Small gear at either end of the two gear trains in a robot's wrist; one design for all four places. Distances run outward from the shaft bearing's outer face.
- Shaft: 20.02 across, ending 22.5 out, with a 6 mm key that stands 1.5 proud and a threaded end. Its 25 seat for the bearing ends level with the bearing's outer face. A shim chosen from 0.2 to 0.8, drawn at 0.5, shifts the shaft by up to 0.3 either way.
- Idlers: 44 teeth at a centre distance of 77.5, or 51 teeth at 86.25; module 2.5, 20°, teeth from 6.5 to 26.5 out.
- The pocket's floor lies 5 out. The bearing's inner ring is 33 across.
- Peak torque 55 N m, both ways, at up to 2,610 rpm, in grease.
- It must come off for service without hammering on the bearings.
- 4,000 a year.

Both centre distances give the same answer: 62 − 44 and 69 − 51 are 18 teeth. That is just above the 17 at which a 20° tooth starts to be undercut.

The teeth are 16 wide. At peak the tooth force is 55/0.0225 = 2.4 kN, and by Lewis 2,440/(16·2.5·0.31) = 197 MPa. That asks for 16MnCr5, hobbed and case-hardened. Hardening warps the gear by some hundredths, too much for a backlash of 0.06 and a bore that is 0.02 tight, so flanks and bore are ground afterwards.

A hub of 32 by 7 keeps off the bearing's outer ring and lifts the teeth 2 clear of the pocket's floor. It must press on the inner ring only. With the thinnest shim the end of the shaft's 25 seat stands 0.3 proud of the ring; a flat face would land on that end and leave the ring unclamped. So the hub's face has a recess 26 across and 0.5 deep, which clears the seat's end by 0.2. The gear is 23 long and ends 0.5 beyond the shaft, or 0.2 with the thinnest shim, so a screw and washer in the shaft's end clamp the gear and not the shaft.

The 20 bore is 0.02 tight, enough to stop fretting at the key and light enough to pull. At about 73 MPa over 1,190 mm² and a friction of 0.12, it takes 10.4 kN to pull. Two M4 threads in the outer face take a puller, so no blow reaches the bearing. Its screws must be class 12.9, which hold 17 kN between them; a pair of class 8.8 holds only 10.

CAD program (CadQuery, mm):

```python
"""Transfer gear."""

import math
import cadquery as cq

LEAD = 0.5
KEY_WIDE = 6
KEY_HIGH = 4
KEY_SUNK = 2.5
BACKLASH = 0.06  # of each mesh in the wrist's drives
TRANSFER_MODULE, TRANSFER_TEETH, TRANSFER_WIDE, TRANSFER_HUB = 2.5, 18, 16, 7
HUB_DIAMETER = 32
BORE = 20
HEIGHT = TRANSFER_HUB + TRANSFER_WIDE
RECESS_WIDE, RECESS_DEEP = 26, 0.5  # clears the end of the shaft's bearing seat, which a thin shim leaves 0.3 proud
BORE_MOUTH = BORE / 2 + LEAD
THREAD, CORE, THREAD_DEEP, CORE_DEEP = 4, 3.3, 10, 11.4


def polar(radius, angle):
    return radius * math.cos(math.radians(angle)), radius * math.sin(math.radians(angle))


def half_tooth(module, teeth, radius, backlash=BACKLASH):
    """Half the angle that a 20 degree involute tooth fills at a radius, in radians."""
    pitch, pressure = module * teeth / 2, math.radians(20)
    here = math.acos(min(1, pitch * math.cos(pressure) / radius))
    return (math.pi * module - backlash) / (4 * pitch) + math.tan(pressure) - pressure - math.tan(here) + here


def spur(module, teeth, start, end, backlash=BACKLASH):
    """A spur gear's toothed disc, with a tooth on +x."""
    pitch = module * teeth / 2
    root, tip = pitch - 1.25 * module, pitch + module
    foot = pitch * math.cos(math.radians(20))
    middle = (foot + tip) / 2
    at_foot, at_middle, at_tip = [math.degrees(half_tooth(module, teeth, r, backlash)) for r in (foot, middle, tip)]
    outline = cq.Workplane("XY", origin=(0, 0, start)).moveTo(*polar(foot, -at_foot))
    for k in range(teeth):
        angle = 360 * k / teeth
        following = angle + 360 / teeth
        outline = (
            outline.threePointArc(polar(middle, angle - at_middle), polar(tip, angle - at_tip))
            .lineTo(*polar(tip, angle + at_tip))
            .threePointArc(polar(middle, angle + at_middle), polar(foot, angle + at_foot))
            .lineTo(*polar(root, angle + at_foot))
            .lineTo(*polar(root, following - at_foot))
        )
        if k < teeth - 1:
            outline = outline.lineTo(*polar(foot, following - at_foot))
    return outline.close().extrude(end - start)


hub = cq.Workplane("XY").circle(HUB_DIAMETER / 2).extrude(TRANSFER_HUB).faces("<Z").chamfer(LEAD)
wheel = spur(TRANSFER_MODULE, TRANSFER_TEETH, TRANSFER_HUB, HEIGHT).union(hub)

# The bore, with the recess in the hub's face and a chamfer behind it
bore = (
    cq.Workplane("XZ")
    .polyline([
        (0, 0),
        (RECESS_WIDE / 2, 0),
        (RECESS_WIDE / 2, RECESS_DEEP),
        (BORE_MOUTH, RECESS_DEEP),
        (BORE / 2, RECESS_DEEP + LEAD),
        (BORE / 2, HEIGHT - LEAD),
        (BORE_MOUTH, HEIGHT),
        (0, HEIGHT),
    ])
    .close()
    .revolve(360, (0, 0, 0), (0, 1, 0))
)
wheel = wheel.cut(bore)

# The hub's keyway, toward +x
keyway_top = BORE / 2 + KEY_HIGH - KEY_SUNK + 0.3
wheel = wheel.cut(cq.Workplane("XY").box(keyway_top, KEY_WIDE, HEIGHT, centered=(False, True, False)))

# Blind tapped holes for a puller: the thread, and the core hole two pitches deeper
wheel = (
    wheel.copyWorkplane(cq.Workplane("XY", origin=(0, 0, HEIGHT)))
    .pushPoints([polar(29 / 2, 80), polar(29 / 2, 260)])
    .cboreHole(CORE, THREAD, THREAD_DEEP, depth=CORE_DEEP)
)

result = wheel
```
